- Job: the see-through, lockable box over a wall thermostat, whose display must stay readable for ten years in sunny rooms.
- Datum: wall z = 0, centre x = y = 0, y up; mm.
- Base: flat ledge at z = 25, outline 190 x 166, corners R13. Inside it a lip, 184.4 x 158.9, centred at y = -0.75, narrows at 3° to z = 33.
- Hinge: tabs on the top lip at x = -74, 0, 74, widths 12, 18, 12, z = 29.6 to 32, reaching y = 83. The ledge is open behind them. The cover must swing out 45° and lift off.
- Lock: in the bottom wall at x = 0, z = 44.5. Barrel Ø17 with side flats 14 apart; its clip grips a 2.5 mm wall.
- Thermostat: 115 x 90, front at z = 43; leave 20 mm of air. Depth limit z = 85.
- Loads: 62 N pull at the lock or any tab; 1.36 J knock on the front, about 400 N.
- Quantity: 100,000 a year.

Ten years in sunlight points to acrylic, and the knock to an impact-modified grade. It is injection moulded in polished steel with 3° of draft. One slide forms the hinge slots and another the lock hole.

The front is 4 mm thick for the knock. The top is 4 mm as well, because it carries the hinge. The sides and bottom are 2.5 mm, which is also what the lock's clip needs. The front reaches z = 75 and is crowned to a 900 mm radius.

Each slot starts 4 mm from the rim and leaves a 4 x 4 mm strap to hang behind its tab. If the cover rocked on its outer edge, the strap's inner corner would swing on 5.8 mm in a 4.6 mm gap and jam. A 45° bevel, 2.8 mm wide, moves the rocking edge inward and cuts that to 4.2 mm. The bevel stops at the straps, which keep their full section.

The double-D lock hole, 17.4 x 14.3 mm, keeps the barrel from turning.

The model, in CadQuery:

```python
"""Cover."""

import cadquery as cq
from math import radians, tan

WIDTH, HEIGHT, DEPTH, CORNER = 190, 166, 75, 13
WALL, PLAY, ROOT_R = 2.5, 0.3, 0.7
SHUT_OFF = 3
RIM = 25  # level at which the cover lies on the ledge
COVER_DRAFT, FRONT_R = 3, 5
CROWN_R = 900  # the front is slightly crowned from side to side
THICK_WALL = 4  # the front, which takes the knocks, and the top, which carries the hinge
TOP_DROP = THICK_WALL - WALL  # the top is thickened inward, and the base's top wall lies lower by as much
STRAP, SLOT_PLAY = 4, 0.6  # the strap between rim and hinge slot is narrower than its tab is high, so it stays hooked as it tilts
BEVEL_W, SWING = 2.8, 45  # the cover rocks on the edge of a bevel on its top rim, and past this angle rolls on over it
LIP_TOP = 33
TABS = [(-74, 12), (0, 18), (74, 12)]  # middle and width of each hinge tab
TAB_FRONT = LIP_TOP - 1
LOCK_LEVEL = 44.5
BARREL_D = 17
BARREL_FLATS = 14


def tapered(width, height, corner, start, end, draft):
    """A block with round corners and these sizes at level start. It narrows toward level end, or widens
    if draft is negative."""
    grow = max(0, -tan(radians(draft))) * abs(end - start)
    wide, narrow = (start, end) if draft > 0 else (end, start)
    outline = cq.Sketch().rect(width + 2 * grow, height + 2 * grow).vertices().fillet(corner + grow)
    plane = cq.Plane(origin=(0, 0, wide), xDir=(1, 0, 0), normal=(0, 0, 1 if narrow > wide else -1))
    return cq.Workplane(plane).placeSketch(outline).extrude(abs(end - start), taper=abs(draft))


def inset_block(inset, start, end, draft):
    """A tapered block so far inside the guard's outline. What lies inside the cover follows its thick top."""
    drop = TOP_DROP if inset else 0
    block = tapered(WIDTH - 2 * inset, HEIGHT - 2 * inset - drop, CORNER - inset, start, end, draft)
    return block.translate((0, -drop / 2, 0))


def double_d(diameter, flats, reach):
    """A bar of double-D section along Y, reaching this far to both sides of the origin."""
    return (
        cq.Workplane("XZ")
        .circle(diameter / 2)
        .extrude(reach, both=True)
        .intersect(cq.Workplane("XY").box(flats, 4 * reach, 2 * diameter))
        .edges("|Y")
        .fillet(ROOT_R)
    )


def cover_body(inset=0, front_inset=0):
    crown = (
        cq.Workplane("XZ", origin=(0, HEIGHT, DEPTH - CROWN_R))
        .circle(CROWN_R - front_inset)
        .extrude(2 * HEIGHT)
    )
    return (
        inset_block(inset, RIM, DEPTH + 1, COVER_DRAFT)
        .intersect(crown)
        .faces(">Z")
        .edges()
        .fillet(FRONT_R - inset)
    )


def rim_bevel(reach=WALL):
    """Cut from the top rim where it rocks on the ledge, so that the straps roll behind the tabs without jamming."""
    bevel = (
        cq.Workplane("YZ", origin=(0, HEIGHT / 2 - BEVEL_W, RIM))
        .polyline([(0, 0), (2 * THICK_WALL, 0), (THICK_WALL, THICK_WALL * tan(radians(SWING)))])
        .close()
        .extrude(WIDTH / 2 + reach, both=True)
    )
    for x, width in TABS:  # the straps keep their full section, and swing into the ledge's gaps
        strap = tapered(width + 2, 4 * THICK_WALL, ROOT_R, RIM, LIP_TOP, -SHUT_OFF)
        bevel = bevel.cut(strap.translate((x, HEIGHT / 2, 0)))
    return bevel


def hinge_slot(x, width, reach=2 * THICK_WALL):
    return (
        cq.Workplane("XY", origin=(x, HEIGHT / 2, RIM + STRAP))
        .box(
            width + 2 * SLOT_PLAY,
            2 * reach,
            TAB_FRONT + SLOT_PLAY - RIM - STRAP,
            centered=(True, True, False),
        )
        .edges("|Y")
        .fillet(ROOT_R)
    )


def lock_hole(reach=2 * WALL):
    # double-D hole for a 17 x 14 cam lock
    hole = double_d(BARREL_D + 0.4, BARREL_FLATS + PLAY, reach)
    return hole.translate((0, -HEIGHT / 2, LOCK_LEVEL))


cover = cover_body().cut(cover_body(WALL, THICK_WALL)).cut(rim_bevel())
for x, width in TABS:
    cover = cover.cut(hinge_slot(x, width))
cover = cover.cut(lock_hole())

result = cover
```
